Two of these rods keep the tool plate of an air cylinder straight and take its side load. The cylinder sells 3,000 a year, so 6,000 rods are needed. Distances start at the rod's end in the plate.

- Plate: pocket 2 mm deep, 16.1 mm one way and 13.2 mm the other, with 3 mm corners. An M8 screw enters 10.5 mm and is tightened to 15 N m.
- Bush: 16 mm bore, 30 mm long, PTFE-lined. It covers 13.5 to 43.5 mm with the plate drawn in and 43.5 to 73.5 mm with it pushed out, and should be filled in both. The rod enters it by its free end.
- Behind: with the plate drawn in, a wall may stand at 76.5 mm. The end stop can give by a further 0.9 mm.
- Load: up to 49 N across, acting 7 mm ahead of the rod's plate end.
- Dry indoor air.

Length is caught between two limits. The full diameter must reach 73.5 mm to fill the bush, and the end must stay short of 75.6 mm when the stop gives. At 75 mm, with a lead-in 1 mm long, the rod meets both.

It is C45, turned, ground to 15.93 mm, hard chromed and polished. The chrome brings it to 15.97 mm, which leaves 0.03 mm of play in the bush.

Bending is small: 49 N at 50.5 mm from the bush gives 2,470 N mm, or about 6 MPa. The bush fixes the diameter, and the end joint makes use of it. Flats 13 mm apart fit the plate's pocket and hold the rod against the screw's 15 N m, and 2.5 mm of steel remains between each flat and the M8 thread. The flats run out by 5.1 mm, well before the bush.

The thread is 12.5 mm deep. The free end has a 30° lead-in so that it enters the bush without scraping the lining.

The model, in build123d:

```python
"""Guide rod. The end in the plate is z = 0."""

import math
from build123d import *

STROKE = 30
BODY_L = 37.5 + STROKE
PLATE_GAP = 7  # from plate to body when drawn in
EDGE = 0.3  # lead-in and edge break
LEAD_ANGLE = 30  # the free end's lead-in, and the slope on which the flats run out
POINT_ANGLE = 140  # carbide drills
ROD_PLAY = 0.07  # ground size under the bush; the chrome, polished to f7, takes 0.04 of it
M8 = (8, 1.25, 6.8)
GUIDE_POCKET = 2
GUIDE_D = 16
GUIDE_SHORT = 1.5  # from the free end to a wall behind when drawn in, so that the rod clears it when the end stop gives
GUIDE_L = GUIDE_POCKET + PLATE_GAP + BODY_L - GUIDE_SHORT
GUIDE_FLATS = (13, GUIDE_POCKET + 0.5)
GUIDE_HOLE = (M8, 12.5, 15.5)  # thread, its depth, drilled depth
ROD_LEAD = 0.6  # radial size of the lead-in at a rod's entering end
LEAD_SLOPE = math.tan(math.radians(LEAD_ANGLE))
DOWN = (0, 0, -1)
BELOW = (Align.CENTER, Align.CENTER, Align.MAX)


def on_face(normal, *points):
    return Locations(*[Plane(p, z_dir=normal).location for p in points])


def point_length(d):
    return d / 2 / math.tan(math.radians(POINT_ANGLE / 2))


def bored(d, depth, lead=0.0, start=0.0):
    """A flat-bottomed hole, with a lead-in where it starts."""
    Cylinder(d / 2, depth, align=BELOW, mode=Mode.SUBTRACT)
    if lead:
        with Locations((0, 0, -start)):
            Cone(d / 2, d / 2 + lead, lead, align=BELOW, mode=Mode.SUBTRACT)


def drilled(d, depth):
    """A blind hole that ends in the drill's point."""
    bored(d, depth)
    with Locations((0, 0, -depth)):
        Cone(0, d / 2, point_length(d), align=BELOW, mode=Mode.SUBTRACT)


def tapped(thread, depth, drill_depth):
    drilled(thread[2], drill_depth)
    bored(thread[0], depth, EDGE)


def rod_blank(d, length, lead_at_start):
    """The half section of a rod: a long lead-in at the end that enters the bush, a short one at the other."""
    r, long_lead, short_lead = (d - ROD_PLAY) / 2, (ROD_LEAD, ROD_LEAD / LEAD_SLOPE), (EDGE, EDGE)
    start, end = (long_lead, short_lead) if lead_at_start else (short_lead, long_lead)
    with BuildSketch(Plane.XZ) as half:
        Polygon((0, 0), (r - start[0], 0), (r, start[1]), (r, length - end[1]), (r - end[0], length), (0, length), align=None)
    return half.sketch


def spanner_flats(d, across, length):
    """What two flats take off a rod's end; they run out on a slope of LEAD_ANGLE."""
    with BuildSketch(Plane.YZ) as flats:
        run_out = (d - across) / 2 / LEAD_SLOPE
        Polygon((across / 2, 0), (d / 2, 0), (d / 2, length + run_out), (across / 2, length), align=None)
        mirror(about=Plane.YZ)
    return flats.sketch


with BuildPart() as rod:
    revolve(rod_blank(GUIDE_D, GUIDE_L, lead_at_start=False), Axis.Z)
    extrude(spanner_flats(GUIDE_D, *GUIDE_FLATS), amount=GUIDE_D, both=True, mode=Mode.SUBTRACT)
    with on_face(DOWN, (0, 0, 0)):
        tapped(*GUIDE_HOLE)

result = rod.part
```
